- Collects the protective earths of a 400 V capacitor cabinet: feeder earth core, steel rack, shell and back.
- Stands upright, flat on a galvanised steel plate. Heights are from the isolator's axis; the plate runs from -68 to 127 mm.
- Threaded nuts in the plate, on one vertical line: M6 at -18, 18 and 48; M10 at -52, 70.5 and 100.5.
- The upper end takes the feeder's earth lug and follows DIN 43673, size 25: M10 holes 12.5 and 42.5 mm from the end.
- Other lugs: control 0 V at 48 (M6), 50 mm² shell lead at -52 (M10), 50 mm² back lead at -100 (M10, with a loose nut behind).
- Washers are 23 mm across on M10 and 14 mm on M6.
- Room beside the bolt line: 33 mm left, 18 mm right.
- Carries fault current only: 25 kA for 0.2 s.
- Indoors, air up to 55 °C. 600 a year.

The bar has to carry 25 kA for 0.2 s and give every earth lead its own bolt. With 143 A√s/mm² for copper, that needs 25,000 × √0.2 / 143 = 78 mm².

I saw it from 25.4 × 9.5 mm ETP copper. Beside an M10 hole (25.4 - 11) × 9.5 = 137 mm² remains, so the holes do not decide the section. The width also seats the 23 mm washers fully. At 600 a year, sawing and drilling need no tooling. Tin keeps the bolted faces from oxidising.

The length is 226 mm. The top ends 12.5 mm above the feeder's bolt, as the standard asks. The lower end hangs 45 mm below the plate, so the back lead's nut can be reached from behind.

Seven holes lie on one line, 11 mm for M10 and 6.6 mm for M6. The closest two are 22.5 mm apart, which leaves 4 mm between their washers.

CAD program (CadQuery, mm):

```python
"""Earth bar."""

import cadquery as cq

CLEAR = {3: 3.4, 4: 4.5, 5: 5.5, 6: 6.6, 8: 9, 10: 11, 12: 13.5}  # clearance holes
BAR_T = 9.525
EARTH_W = 25.4
EARTH_BOLTS, EARTH_BONDS, EARTH_BAR_Y = (-18, 18, 48), (-52, -100), (-113, 113)  # M6, the last for the 0 V; M10 for shell and back
EARTH_LUGS = [EARTH_BAR_Y[1] - e for e in (12.5, 42.5)]  # DIN 43673 bar end 25

result = (
    cq.Workplane("XY")
    .box(EARTH_W, EARTH_BAR_Y[1] - EARTH_BAR_Y[0], BAR_T, centered=(True, True, False))
    .faces(">Z")
    .workplane(origin=(0, 0, BAR_T))
    .pushPoints([(0, y) for y in EARTH_BOLTS])
    .hole(CLEAR[6])
    .faces(">Z")
    .workplane(origin=(0, 0, BAR_T))
    .pushPoints([(0, y) for y in (*EARTH_LUGS, *EARTH_BONDS)])
    .hole(CLEAR[10])
)
```
